A tracked mower's body has two upright side plates. This part joins them across the nose and carries the battery tray.

Datum: machine's middle plane (x), this part's rear face (y), its underside (z).

- Side plates: inner faces at x = ±462 mm, welded to the ends. Each has a 20 × 4.4 mm slot, to be filled with weld, over the tube's top wall: z = 45.8 to 50.2, from 14 mm ahead of the rear face to 6 mm behind it.
- Two longitudinal box sills butt on the rear face at x = 442 to 462 on each side, z = 0 to 50.
- Battery tray lip lies on the rear face, x = ±330, z = 2 to 44.
- Two level 6 mm stays meet the rear face at z = 36, x = 417 to 442 on each side.
- The hood's lip passes 32.6 mm ahead of the rear face.
- Worst load: 350 N m of bending in the vertical plane at the ends, when the machine stands on two diagonal corners; some twist with it.
- Outdoors, wet grass. 400 a year.

The part sees bending and twist together, so I want a closed section. A 50 × 30 × 3 box tube in S235 stands on edge: 50 high to match the sills that butt on it, and 30 deep to stay behind the hood's lip, with 2.6 mm to spare.

Its section modulus is about 5,130 mm³, so 350 N m gives 350,000 / 5,130 = 68 MPa. That leaves room for the welds at the ends, where the moment is highest.

It is sawn square to 924 mm, the distance between the side plates. It has no holes: every neighbour is welded to its outside, and the side plates, with their slots welded full, close the ends against water. The rear face is flat only from z = 6 to 44, so at the sills' top and bottom walls the weld must fill the gap to the tube's rounded corners. Sawing stock tube needs no tooling, and a folded channel of the same size would be far softer in twist.

The model, in OpenSCAD:

```openscad
// Front member. The origin is in the middle of the tube: its rear face is at y = 15, its underside at z = -25.

$fn = 96;

PLATE = 4;
BODY_X = 466;
INNER_X = BODY_X - PLATE;
BOX_H = 50;
MEMBER_W = 30;
BOX_T = 3;
eps = 0.01;

module rounded_rectangle(wide, high, r) {
    offset(r) square([wide - 2 * r, high - 2 * r], center = true);
}

// The section of a box tube that stands on edge.
module box_section(wide) {
    difference() {
        rounded_rectangle(wide, BOX_H, 2 * BOX_T);
        rounded_rectangle(wide - 2 * BOX_T, BOX_H - 2 * BOX_T, BOX_T);
    }
}

rotate([90, 0, 90])
    linear_extrude(2 * INNER_X, center = true)
        box_section(MEMBER_W);
```
